This is the foot of a four-tube insert for a centrifuge bucket. Datum: middle of the bucket's flat floor, z up.

- Carries four tubes upright at x ±18.25, y ±26.25 mm. Each ends in a cone, 29.3 mm to a 4 mm flat tip over 15 mm, and presses down with 2.4 kN in the spin.
- Two side walls stand on it at z 18.5, from x ±36 to ±41, 94.5 mm long. Each presses with 1.6 kN in the spin and pulls up with 50 N when lifted.
- Under each wall are two tabs, 2 x 10 x 2.5 mm, at x ±37.5, y ±26.25. Two 5.5 mm bosses run up each wall from z 18.5, at x ±36, y ±7.5, for 2.5 x 12 screws with 4.8 mm heads. At least 8 mm of thread must bite.
- Drops into a bucket 84 x 106 mm inside, corners 10 mm, floor radius 5 mm.
- Under 110 g. Sees bleach, ethanol and 121 °C.
- 3,000 a year.

The tubes set the shape. A 4 mm tip alone would carry about 190 MPa, so each seat copies the cone, from a 26 mm mouth to a 4 mm floor, and the pressure drops to 4.6 MPa. Eight 3 mm ribs under each seat take the load to the bucket's floor.

A solid slab would weigh about 155 g, so it is cored from below under a 3.5 mm deck. Injection moulding in 30% glass-filled polypropylene gives this in a two-plate mould and stands the washing and the heat.

The lower edge has a 9.5 mm round to lead into the bucket. The flat foot then ends at x 36, right where the walls begin, so the rim is 5.5 mm wide and reaches in to x 35 to stand on the floor.

The screw heads sit 15 mm up in wells 5.2 mm across at the head. With 3.5 mm of deck above the head, 8.5 mm of screw is left to enter the boss. The tab sockets have 0.1 mm of play at each flank and 0.2 mm at each end.

The model, in build123d:

```python
"""Base. Origin: the middle of the underside."""

from math import hypot, radians, tan
from build123d import *

DRAFT = 0.5
PITCH_X, PITCH_Y = 36.5, 52.5  # tube places
TUBE_D, TUBE_CONE, TUBE_TIP = 29.3, 15, 4  # tube 50: its diameter, the length of its cone and the flat at its tip
CELL_CORNER, CELL_ROOT = 1.2, 0.8  # radii in the cored undersides
BASE_W, BASE_L, BASE_H = 81, 103, 18.5
BASE_CORNER, BASE_EDGE = 10, 9.5  # the round lower edge leads into the bucket
FLOOR_FLAT, END_FLAT = 1.5, 0.5  # the underside and the two ends are flats that cut this far into the rounds
SEAT_D, SEAT_EDGE = 26, 0.5  # the seat is the cone of tube 50, and bears its flank and tip
BASE_RIM = 5.5  # reaches in past the round, so that it stands on the bucket's floor and carries the walls
BASE_WALL, BASE_RIB, SEAT_RIB_L = 3.5, 3, 30  # cored and ribbed from below
SCREW_HOLE_D, WELL_D, WELL_WALL, WELL_EDGE = 2.9, 5.2, 2.5, 0.5  # wells for the screw heads, with rounded mouths
WALL_X = 36  # from the middle to the inner face
BOSS_PITCH = 15
TAB_T, TAB_L, TAB_H, TAB_X, TAB_DRAFT = 2, 10, 2.5, 1.5, 5  # two tabs under each side wall locate it in the base, beside the seats
TAB_PLAY, TAB_END_PLAY = 0.1, 0.2  # a side, in their sockets
SEAT_SLOPE = (TUBE_D - TUBE_TIP) / 2 / TUBE_CONE
SEAT_DEPTH = (SEAT_D - TUBE_TIP) / 2 / SEAT_SLOPE
HEAD_Z = BASE_H - BASE_WALL
TUBES = GridLocations(PITCH_X, PITCH_Y, 2, 2)
SCREWS = GridLocations(2 * WALL_X, BOSS_PITCH, 2, 2)
ON_END = (Align.CENTER, Align.CENTER, Align.MIN)

# Cells inside the rim; eight ribs take each seat's load down to the bucket's floor
with BuildPart() as cells:
    with BuildSketch():
        RectangleRounded(BASE_W - 2 * BASE_RIM, BASE_L + 2 * END_FLAT - 2 * BASE_RIM, BASE_CORNER - BASE_RIM)
        with GridLocations(0, BOSS_PITCH, 1, 2):
            Rectangle(BASE_W, BASE_RIB, mode=Mode.SUBTRACT)
        with SCREWS:
            Circle(WELL_D / 2 + WELL_WALL, mode=Mode.SUBTRACT)
        with TUBES:
            Rectangle(BASE_RIB, 2 * BASE_L, mode=Mode.SUBTRACT)
            Rectangle(2 * BASE_W, BASE_RIB, mode=Mode.SUBTRACT)
            for angle in (45, -45):
                SlotOverall(SEAT_RIB_L, BASE_RIB, rotation=angle, mode=Mode.SUBTRACT)
        offset(amount=-CELL_CORNER)  # in and out again rounds the corners
        offset(amount=CELL_CORNER)
    extrude(amount=HEAD_Z, taper=DRAFT)
    fillet(cells.edges().group_by(Axis.Z)[-1], CELL_ROOT)
    # A wall stays round each seat, and its tip stands on the bucket's floor
    under_mouth = SEAT_D / 2 + BASE_WALL * hypot(1, SEAT_SLOPE)
    with TUBES:
        Cone(under_mouth - BASE_H * SEAT_SLOPE, under_mouth, BASE_H, align=ON_END, mode=Mode.SUBTRACT)

with BuildPart() as base:
    with BuildSketch(Plane.XY.offset(BASE_H)):
        RectangleRounded(BASE_W, BASE_L + 2 * END_FLAT, BASE_CORNER)
    extrude(amount=-BASE_H - FLOOR_FLAT, taper=DRAFT)
    fillet(base.edges().group_by(Axis.Z)[0], BASE_EDGE)
    with BuildSketch(Plane.XY.offset(BASE_H)):
        Rectangle(2 * BASE_W, BASE_L)
    extrude(amount=-BASE_H, taper=DRAFT, mode=Mode.INTERSECT)
    with SCREWS:
        Cone(WELL_D / 2 + HEAD_Z * tan(radians(DRAFT)), WELL_D / 2, HEAD_Z, align=ON_END, mode=Mode.SUBTRACT)
    fillet(base.edges(Select.LAST).filter_by_position(Axis.Z, 0, BASE_EDGE / 2), WELL_EDGE)
    with SCREWS:
        Cylinder(SCREW_HOLE_D / 2, BASE_H, align=ON_END, mode=Mode.SUBTRACT)
    with TUBES, Locations((0, 0, BASE_H - SEAT_DEPTH)):
        Cone(TUBE_TIP / 2, SEAT_D / 2, SEAT_DEPTH, align=ON_END, mode=Mode.SUBTRACT)
    fillet(base.edges(Select.LAST).filter_by(GeomType.CIRCLE).group_by(Axis.Z)[-1], SEAT_EDGE)
    # Sockets for the side plates' tabs
    with BuildSketch(Plane.XY.offset(BASE_H)):
        with GridLocations(2 * (WALL_X + TAB_X), PITCH_Y, 2, 2):
            SlotOverall(TAB_L + 2 * TAB_END_PLAY, TAB_T + 2 * TAB_PLAY, rotation=90)
    extrude(amount=-TAB_H - TAB_END_PLAY, taper=TAB_DRAFT, mode=Mode.SUBTRACT)
    add(cells.part, mode=Mode.SUBTRACT)

result = base.part
```
